Design the lid that closes the electronics bay of a six-armed spray drone and carries the avionics. Taking it off must uncover the circuit board below.

Datum: the aircraft's centre, x right, y forward; arms at 0°, 60° and so on.
- Opening to cover: a hexagon 160 mm across flats, flats facing the arms, corners rounded to 26 mm.
- Tapped M3 holes: 92 mm out along the arms at 0°, 120° and 240°, 18 mm to each side.
- Four rubber dampers, each in a 5 mm hole at x ±27, y ±17, carry the flight controller.
- A radio and a satellite receiver are taped on top. All together weigh about 0.1 kg.
- A 15-way plug, 22 mm wide, sits below at y 47; its lead comes up.
- Two aerial leads pass a 9 mm grommet, 80 mm out at −30°.
- Room: a hexagon 196 mm across flats, flats between the arms.
- 40 a year, for a damp place.

The load is a tenth of a kilogram, so a flat sheet does it: 1.5 mm 6061, laser-cut, tumbled to take off the burrs, and anodised against damp.

The outline is the opening's hexagon made 4 mm larger all round, so the lid rests on the plate's rim. The screws lie outside that outline. I reach them with six rounded lugs, 10 mm wide, instead of enlarging the whole lid; the lugs stay inside the room allowed.

All openings are cut in the same pass. The one over the signal plug is 24 × 12 mm, a little longer than the plug, so the lead can be unplugged and drawn up through it. The damper holes and the grommet's hole are plain circles that the rubber parts snap into.

With the avionics on the lid, undoing six screws and the leads uncovers the whole board.

The part in build123d (millimetres):

```python
"""Hatch. Lies over the upper plate's opening and carries the avionics; six screws hold it, two at each of three arms."""

from build123d import *

HATCH_T = 1.5  # the sheet's thickness
OPENING_FLAT, OPENING_CORNER, HATCH_LAP = 80, 26, 4  # the board and the arms' plugs come out through the upper plate
PIVOT_R = 134
FORK_SCREWS = [(x, y) for x in (-42, -12.5) for y in (-18, 18)]
GROMMET_D = 9
HEADER_PITCH = 1.25
HEADER_ENDS = 4.5
SIGNAL_Y = 47
SIGNAL_WAYS = 15
DAMPERS = [(x, y) for x in (-27, 27) for y in (-17, 17)]
DAMPER_HOLE = 5
COAX_R = 80
M3_CLEAR = 3.4


def header_width(ways):
    return HEADER_ENDS + (ways - 1) * HEADER_PITCH


SPOKES = [Rot(0, 0, 60 * k) for k in range(6)]
FLATS = [Rot(0, 0, 60 * k - 30) for k in range(6)]


def opening(lap=0):
    with BuildSketch() as outline:
        RegularPolygon(OPENING_FLAT + lap, 6, major_radius=False, rotation=30)
        fillet(outline.vertices(), OPENING_CORNER + lap)
    return outline.sketch


HATCH_SCREWS = [spoke * Pos(PIVOT_R + x, y, 0) for spoke in SPOKES[0::2] for x, y in FORK_SCREWS[:2]]

with BuildPart() as hatch:
    with BuildSketch():
        add(opening(HATCH_LAP))
        with Locations(*HATCH_SCREWS):
            SlotCenterPoint((-8, 0), (0, 0), 10)
            Circle(M3_CLEAR / 2, mode=Mode.SUBTRACT)
        with Locations((0, SIGNAL_Y + 2)):
            RectangleRounded(header_width(SIGNAL_WAYS) + 2, 12, 2, mode=Mode.SUBTRACT)
        with Locations(FLATS[0] * Pos(COAX_R, 0)):
            Circle(GROMMET_D / 2, mode=Mode.SUBTRACT)
        with Locations(*DAMPERS):
            Circle(DAMPER_HOLE / 2, mode=Mode.SUBTRACT)
    extrude(amount=HATCH_T)

result = hatch.part
```
